Two pins per meter, 200,000 a year, carry 0.1 A from a potted coil to a circuit board. Each stands in a slot of 0.65 × 1.65 mm, 3.5 mm deep; from the slot's bottom as datum, the coil's wire is soldered on between 3.5 and 5.7 mm, where the epoxy ends, and a 1.4 mm board hole is centred at 9 mm, with the board's near face 2.2 mm to one side of the slot's axis, in line with the slot's long side. The board is 1.6 mm thick, and the pin must not turn before the epoxy sets.

The board lies to one side of the slot, so the pin has to turn a right angle. I blank it as a flat L from 0.6 mm brass strip, so there is no bend to hold in tolerance, and tin it for both solder joints.

The long limb is 1.6 mm wide. It fills the slot with 0.05 mm of play, so the flat shape keeps it from turning, and it offers the wire a broad face.

The short limb is 0.9 mm wide, one and a half times the thickness, which a blanking punch still cuts cleanly. Its diagonal of 1.08 mm enters the 1.4 mm hole freely. It ends 5.4 mm from the slot's axis, 1.6 mm beyond the board's far face, enough for a solder fillet.

Current decides nothing: 0.1 A over 0.54 mm² is 0.2 A/mm².

CAD program (OpenSCAD, mm):

```openscad
// CT pin.

$fn = 96;

SEAM = 19.3;
EDGE = 0.3;
POWER_T = 1.6;
POWER_Z = 8.4;
POWER_TOP = POWER_Z + POWER_T;
PIN_L = 3.2;
CUP_H = 10;
EAR_AT = 14.2;
EAR_ANGLE = 30;
WELL_H = 2.5;
SEAT_L = 3.5;
LEAD_T = 0.6;
LEAD_W = 0.9;
TANG_W = 1.6;
LEAD_OUT = 13;
LEAD_DROP = EAR_AT * sin(EAR_ANGLE);
LEAD_Z = CUP_H - WELL_H - SEAT_L;
LEAD_RUN = LEAD_OUT - LEAD_Z;
LEAD_LEG = SEAM - LEAD_DROP - POWER_TOP + PIN_L;

module outline() {
    // Round the inner corner, then the outer ones (the innermost offset acts first)
    offset(r = EDGE) offset(delta = -EDGE)
        offset(r = -EDGE) offset(delta = EDGE)
            union() {
                translate([-TANG_W / 2, 0])
                    square([TANG_W, LEAD_RUN + LEAD_W / 2]);
                translate([-LEAD_LEG, LEAD_RUN - LEAD_W / 2])
                    square([LEAD_LEG, LEAD_W]);
            }
}

module pin() {
    rotate([90, 0, 90])
        linear_extrude(height = LEAD_T, center = true)
            outline();
}

pin();
```
